Where a rotary switch is mounted behind the wall of a sealed battery housing, its shaft neck and both of its fixing screws pass through the wall, and hose water (IP66) must not follow them in. The switch has a flat 46 x 46 mm face with a 12 mm neck in the middle and two 8 mm stop bosses 16 mm above and below it; screwed tight, the bosses touch the wall and hold the two faces 2.4 mm apart. The wall's holes are 12.5 mm for the neck and 4.5 mm for the screws, rooms are at 0 to 40 °C, and the yearly need is 40,000.

Three leak paths lie close together, so one flat gasket closes them all. It is cut from EPDM sheet on a steel-rule die; EPDM stands water and ageing well.

The switch's bosses fix the gap at 2.4 mm, so the sheet's thickness alone sets the squeeze: 3 mm gives 0.6 / 3 = 20%, however hard the screws are turned.

The middle hole is 12.5 mm and the outer two are 8.5 mm, which clears neck and bosses by 0.25 mm all round. Between the holes 5.5 mm of rubber remains.

The outline is 24 x 47 mm with 4 mm corners. A width of 24 mm leaves 5.75 mm beside the neck. The length is 1 mm more than the switch's face, so the rubber still reaches the face's edge when the gasket sits off by the holes' 0.25 mm. The band beyond each boss is the narrowest, at 3.25 mm, of which the face covers and squeezes 2.75 mm.

CAD program (build123d, mm):

```python
"""Isolator gasket. Drawn free; squeezed by a fifth"""

from build123d import *

ISOLATOR = (46, 46, 48)
ISOLATOR_SCREWS = [(0, -16), (0, 16)]
ISOLATOR_NECK = 12
ISOLATOR_BOSS, ISOLATOR_GASKET = 8, (24, ISOLATOR[1] + 1, 3, 4)
CUT = Mode.SUBTRACT
MIDDLE = [(0, 0)]


def discs(d, z=0, at=MIDDLE, plane=Plane.XY):
    with BuildSketch(plane.offset(z)) as s:
        with Locations(*at):
            Circle(d / 2)
    return s.sketch


def rects(w, h, r=0, z=0, at=MIDDLE, plane=Plane.XY):
    with BuildSketch(plane.offset(z)) as s:
        with Locations(*at):
            RectangleRounded(w, h, r) if r else Rectangle(w, h)
    return s.sketch


w, h, t, r = ISOLATOR_GASKET
with BuildPart() as p:
    extrude(rects(w, h, r), t)
    extrude(discs(ISOLATOR_NECK + 0.5), t, mode=CUT)
    extrude(discs(ISOLATOR_BOSS + 0.5, at=ISOLATOR_SCREWS), t, mode=CUT)

result = p.part
```
